Needed: 20,000 a year of the piece that carries a wire latch on the lid of a popcorn pot. Heights are from the lid's seat, radii from the pot's centre line.

- Lid wall: a sphere of 81 mm radius in 0.6 mm steel. It has a flat 23 mm across, centred at radius 75.8, height 33.1, facing 19° upward.
- Latch pivot: radius 82.0, height 23.6, horizontal and square to the radius.
- Latch: 1.8 mm spring wire. Its two legs are 9.8 mm over all at the pivot, and their ends turn outward to 21 mm across the tips, in bends of 3.6 mm radius on the wire's centre line. It is sprung in by squeezing the legs.
- The latch swings up through about 113° from shut, and should stay where it is put.
- Shut, it pulls on the pivot with about 17 N.
- The lid is hot and greasy, and is washed by hand.

Two curled knuckles hold the wire's turned-out ends without a pin or rivet. They are 12 mm apart, so the 9.8 mm legs fit between them, and each is 5 mm wide, of which the wire's ends fill 4.5 mm. The bore is 2.4 mm for 1.8 mm wire. The knuckles' mouths meet the bends in the latch, and that friction keeps it where it is left.

The tab starts at the foot's lower edge and climbs a 50° ramp before it curls. This lifts the pivot 2.8 mm off the flat, so the knuckles clear the wall.

Everything is one stamping in 1.2 mm DC01, with inside bends of one thickness. The load is light, so ordinary drawing steel will do. The foot is 48 × 9 mm: a flat middle for the pressed flat and two wings curved to 81 mm, with a spot weld in each. It is coated together with the lid.

CAD program (FreeCAD, mm):

```python
"""Latch bracket. The origin is the middle of the lid's flat; z points out of the wall and x down it."""

import FreeCAD as App
import Part
from FreeCAD import Vector
from math import cos, pi, radians, sin, tan

DOME_R = 81
CURL_STRIP = 1.2  # sheet thickness
BEND_R = 1.2  # inside
EDGE_R = 0.8
FOOT_L, FOOT_W, FOOT_MID = 48, 9, 24
WING_R, WING_FLAT, WING_TIP = 3, 2.5, 1.6
KNUCKLE_ROOT, RAMP_ANGLE, RAMP_L, KNUCKLE_WRAP = 6, 50, 3.5, 290
KNUCKLE_W, KNUCKLE_GAP = 5, 12


def flat_depth(radius):
    """How far inside a wall of this radius the middle of a foot lies."""
    land = (FOOT_MID / 2 + WING_FLAT) / radius
    return radius * (1 - cos(land)) - WING_FLAT * sin(land)


def on_arc(centre, radius, angle):
    """The point of an arc at this angle, in radians clockwise from its top."""
    return centre + Vector(radius * sin(angle), radius * cos(angle), 0)


def arc(centre, radius, start, end):
    """The arc between two such angles."""
    points = [on_arc(centre, radius, angle) for angle in (start, (start + end) / 2, end)]
    return Part.Arc(*points).toShape()


def extrude_outline(edges, length):
    """The solid over a closed outline in the XY plane."""
    wire = Part.Wire(Part.sortEdges(edges)[0])
    return Part.Face(wire).extrude(Vector(0, 0, length))


def foot(radius, strip):
    """A foot on z = 0 for a wall of this radius: flat, a knee, and then round the wall."""
    land, tip = ((run / radius) for run in (FOOT_MID / 2 + WING_FLAT, FOOT_L / 2 - WING_TIP))
    wall = Vector(0, flat_depth(radius) - radius, 0)
    knee_x = radius * sin(land) - WING_FLAT * cos(land)
    knee = Vector(knee_x - WING_R * tan(land / 2), -WING_R, 0)
    inner, outer = radius, radius + strip
    tip_run = Vector(WING_TIP * cos(tip), -WING_TIP * sin(tip), 0)
    start, end = on_arc(wall, inner, tip), on_arc(wall, outer, tip)

    half = [
        arc(knee, WING_R, 0, land),
        Part.makeLine(on_arc(knee, WING_R, land), on_arc(wall, inner, land)),
        arc(wall, inner, land, tip),
        Part.makeLine(start, start + tip_run),
        Part.makeLine(start + tip_run, end + tip_run),
        Part.makeLine(end + tip_run, end),
        arc(wall, outer, tip, land),
        Part.makeLine(on_arc(wall, outer, land), on_arc(knee, WING_R + strip, land)),
        arc(knee, WING_R + strip, land, 0),
    ]
    other_half = [edge.mirror(Vector(0, 0, 0), Vector(1, 0, 0)) for edge in half]
    flats = [Part.makeLine(Vector(-knee.x, z, 0), Vector(knee.x, z, 0)) for z in (0, strip)]

    solid = extrude_outline(half + other_half + flats, FOOT_W)
    solid.Placement = App.Placement(
        Vector(-FOOT_W / 2, 0, 0), App.Rotation(Vector(1, 1, 1), 120)
    )
    return solid


def knuckle_tab(strip):
    """Two knuckles, each with a root, a ramp and a curl toward +x."""
    ramp, wrap = radians(RAMP_ANGLE), radians(KNUCKLE_WRAP)
    inner, outer = BEND_R, BEND_R + strip
    bend = Vector(KNUCKLE_ROOT, outer, 0)
    curl = bend + Vector(
        RAMP_L * cos(ramp) + (inner + outer) * sin(ramp),
        RAMP_L * sin(ramp) - (inner + outer) * cos(ramp),
        0,
    )

    outline = [
        Part.makeLine(Vector(FOOT_W / 2, 0, 0), Vector(KNUCKLE_ROOT, 0, 0)),
        arc(bend, outer, pi, pi - ramp),
        Part.makeLine(on_arc(bend, outer, pi - ramp), on_arc(curl, inner, -ramp)),
        arc(curl, inner, -ramp, wrap - ramp),
        Part.makeLine(on_arc(curl, inner, wrap - ramp), on_arc(curl, outer, wrap - ramp)),
        arc(curl, outer, wrap - ramp, -ramp),
        Part.makeLine(on_arc(curl, outer, -ramp), on_arc(bend, inner, pi - ramp)),
        arc(bend, inner, pi - ramp, pi),
        Part.makeLine(Vector(KNUCKLE_ROOT, strip, 0), Vector(FOOT_W / 2, strip, 0)),
        Part.makeLine(Vector(FOOT_W / 2, strip, 0), Vector(FOOT_W / 2, 0, 0)),
    ]
    knuckle = extrude_outline(outline, KNUCKLE_W)
    knuckle.Placement = App.Placement(
        Vector(0, -KNUCKLE_GAP / 2, 0), App.Rotation(Vector(1, 0, 0), 90)
    )
    return [knuckle, knuckle.translated(Vector(0, KNUCKLE_GAP + KNUCKLE_W, 0))]


bracket = foot(DOME_R, CURL_STRIP).multiFuse(knuckle_tab(CURL_STRIP)).removeSplitter()

# blank corners
corners = [
    edge
    for edge in bracket.Edges
    if isinstance(edge.Curve, Part.Line) and abs(edge.Length - CURL_STRIP) < 1e-4
]
result = bracket.makeFillet(EDGE_R, corners)
Part.show(result)
```
